We need the cross members that stiffen a robot carrier's floor. The floor is a 6.35 mm mild steel plate. Take its underside and the vehicle's middle as datum.

- The members run crosswise. Two mild steel side members, whose inner faces are 709.2 mm apart, reach 485 mm from the middle toward each end.
- They lie 345 and 520 mm from the middle, toward both ends.
- Steering flanges, 120 mm across, sit under the plate, centred 440 mm along and 260 mm to each side.
- Wheel forks turn below. Their tops come within 27.2 mm of the plate.

An arm stands on four legs, 85 mm either side of the centre line, over the two members at one end. At its worst, two legs press on one member with 680 N each. The underside meets rain and grit. Four a vehicle, 240 a year.

The forks leave 27.2 mm of depth, so I take 25.4 mm square box tube with a 2.1 mm wall, which clears them by 1.8 mm. Beside the steering flange it leaves 7 mm at the 520 mm position.

For strength I take the tube as held only at its ends. Each leg stands 270 mm from the nearer end, so the moment is 680 × 0.27 = 183 N m. The tube's section modulus is 1,323 mm³ with its rounded corners, which gives 139 MPa against the 235 MPa yield of S235. The plate, once joined, lowers that and takes out most of the sag.

Mild steel welds to its neighbours without special care. The tube is sawn square to 709.2 mm. At 345 mm it butts between the side members; at 520 mm, beyond their ends, the plate alone holds it. It has no holes, as nothing is screwed to it, and all four are sawn alike. Black paint goes on after welding.

The two tubes at 520 mm have nothing against their ends. Left open, they would let rain and grit into the 21.2 mm bore, where the paint hardly reaches, and rust from within. So before these two go onto the plate, each end gets a mild steel cap, 23 mm square and 2 mm thick, welded all round. Along each side the cap leaves a 1.2 mm ledge for the weld. The last bit of weld is closed once the tube has cooled, as the warm air inside would blow through it. Over their caps these two are 713.2 mm long. The two at 345 mm stay plain, as the side members cover their ends.

CAD program (build123d, mm):

```python
"""Cross rail for the 520 mm position, with its end caps, drawn upright: z runs along the tube from one end, and its section is centred on the z axis. On the vehicle z lies crosswise and the +x face is against the plate's underside."""

from build123d import *

RIVET_NUT = {4: (6, 10.5), 5: (7, 11.5)}  # flush rivet nuts: hole, length
SHELL_X = 380
RAIL = 25.4
RAIL_WALL = 2.1
TUBE_R = 3
CAP, CAP_T = 23, 2  # welded on all round, to keep rain and grit out of the bore
DOWN = (Align.CENTER, Align.CENTER, Align.MAX)


def drill(d, depth):
    """A hole down from each current place."""
    Cylinder(d / 2, depth, align=DOWN, mode=Mode.SUBTRACT)


def box_section(w, h):
    with BuildSketch() as section:
        RectangleRounded(w, h, TUBE_R)
        RectangleRounded(w - 2 * RAIL_WALL, h - 2 * RAIL_WALL, TUBE_R - RAIL_WALL, mode=Mode.SUBTRACT)
    return section.sketch


w = RAIL
h = RAIL
length = 2 * (SHELL_X - RAIL)
front = ()
below = ()
d = RIVET_NUT[5][0]
capped = True  # False for the two at 345 mm, which butt between the side members

with BuildPart() as tube:
    extrude(box_section(w, h), length)
    if capped:
        with Locations((0, 0, 0), (0, 0, length + CAP_T)):
            Box(CAP, CAP, CAP_T, align=DOWN)
    if front:
        with Locations(Plane.XZ.offset(h / 2)), Locations(list(front)):
            drill(d, 2 * RAIL_WALL)
    if below:
        with Locations([Plane((-w / 2, y, z), z_dir=(-1, 0, 0)).location for y, z in below]):
            drill(d, 2 * RAIL_WALL)

result = tube.part
```
